Stacked 20 mm high, these sheets form the stator of a 24 V motor whose 16 mm, four-pole rotor turns inside at up to 20,000 rpm, so the field alternates at 667 Hz. The stack slides into a 32 mm bore and carries six coils, each of 13 turns of 0.8 mm wire, laid by a needle 1.6 mm wide that enters from the rotor side. Measured from the axis, three 1.4 mm pegs of the end insulators enter at radius 14.4, 120° apart, and a 2 mm dowel reaches in to radius 15.2 midway between two pegs. We need 57,000 a year.

At 667 Hz eddy currents matter, so I choose 0.35 mm M270-35A. The yearly number pays for a progressive die.

The sheet is 31.96 mm across, to slide in cold, and its 16.8 mm bore leaves a 0.4 mm air gap. Six teeth are 4 mm wide. The yoke is 2.1 mm behind the middle of a slot and 1.8 mm at the slot's corners, close to the 2 mm that half a tooth's flux wants each way. Slot mouths of 2.6 mm let the needle through.

Peg holes and key grooves lie behind the middle of the teeth, where the flux parts and the yoke can best spare metal. There are three of each, so a sheet fits in any of three turns. The holes are 1.6 mm and the groove is 2.1 mm wide, for easy stacking.

CAD program (CadQuery, mm):

```python
"""Lamination."""

import math
import cadquery as cq

KEY_D = 2
KEY_ANGLE = 180
KEY_PLAY = 0.1
TEETH = 6
STATOR_D, STATOR_BORE, STATOR_PLAY = 32, 16.8, 0.04  # slides in cold; its epoxy is cured at 120 C, so the shell keeps the bond in compression
SHEET_T = 0.35
TOOTH_W = 4
SHOE_BACK, YOKE_FACE = 9.1, 13.5  # from the axis, along a tooth
SLOT_FLOOR = 13.9  # from the axis, along a slot
SLOT_MOUTH, SLOT_CORNER_R = 2.6, 0.2
PEG_R = 14.4
PEG_HOLE_D = 1.6
PEGS = 3
GROOVE_R, GROOVE_REACH = 15, 1.3  # floor of the key grooves, which lie behind the teeth that have no peg
HALF_PITCH = 180 / TEETH


def polar(r, angle):
    return r * math.cos(math.radians(angle)), r * math.sin(math.radians(angle))


def slot_wall():
    """Corners of one slot's wall from shoe to shoe; the slot follows the tooth on +x."""
    cos, sin = polar(1, HALF_PITCH)
    side = TOOTH_W / 2
    half = [
        (SHOE_BACK, (SHOE_BACK * sin - SLOT_MOUTH / 2) / cos),
        (SHOE_BACK, side),
        (YOKE_FACE, side),
        (YOKE_FACE, (SLOT_FLOOR - YOKE_FACE * cos) / sin),
    ]
    far = [polar(math.hypot(u, v), 2 * HALF_PITCH - math.degrees(math.atan2(v, u))) for u, v in half[::-1]]
    return half + far


def slots():
    """All slots with their mouths, which run into the bore."""
    wall = slot_wall()
    dx, dy = polar(-STATOR_BORE / 4, HALF_PITCH)
    start, end = [(x + dx, y + dy) for x, y in (wall[0], wall[-1])]
    slot = (
        cq.Workplane("XY")
        .polyline([start, *wall, end])
        .close()
        .extrude(SHEET_T)
        .edges("|Z")
        .filter(lambda e: math.hypot(e.Center().x, e.Center().y) > SHOE_BACK)
        .fillet(SLOT_CORNER_R)
    )
    return cq.Workplane("XY").polarArray(0, 0, 360, TEETH).eachpoint(lambda loc: slot.val().moved(loc))


def key_grooves():
    """The grooves in which the key lies."""
    groove = (
        cq.Workplane("XY")
        .moveTo(GROOVE_R + GROOVE_REACH / 2, 0)
        .rect(GROOVE_REACH, KEY_D + KEY_PLAY)
        .extrude(SHEET_T)
        .edges("|Z")
        .fillet(SLOT_CORNER_R)
    )
    return cq.Workplane("XY").polarArray(0, KEY_ANGLE, 360, PEGS).eachpoint(lambda loc: groove.val().moved(loc))


sheet = (
    cq.Workplane("XY")
    .circle((STATOR_D - STATOR_PLAY) / 2)
    .circle(STATOR_BORE / 2)
    .polarArray(PEG_R, 0, 360, PEGS)
    .circle(PEG_HOLE_D / 2)
    .extrude(SHEET_T)
    .cut(slots())
    .cut(key_grooves())
)

result = sheet
```
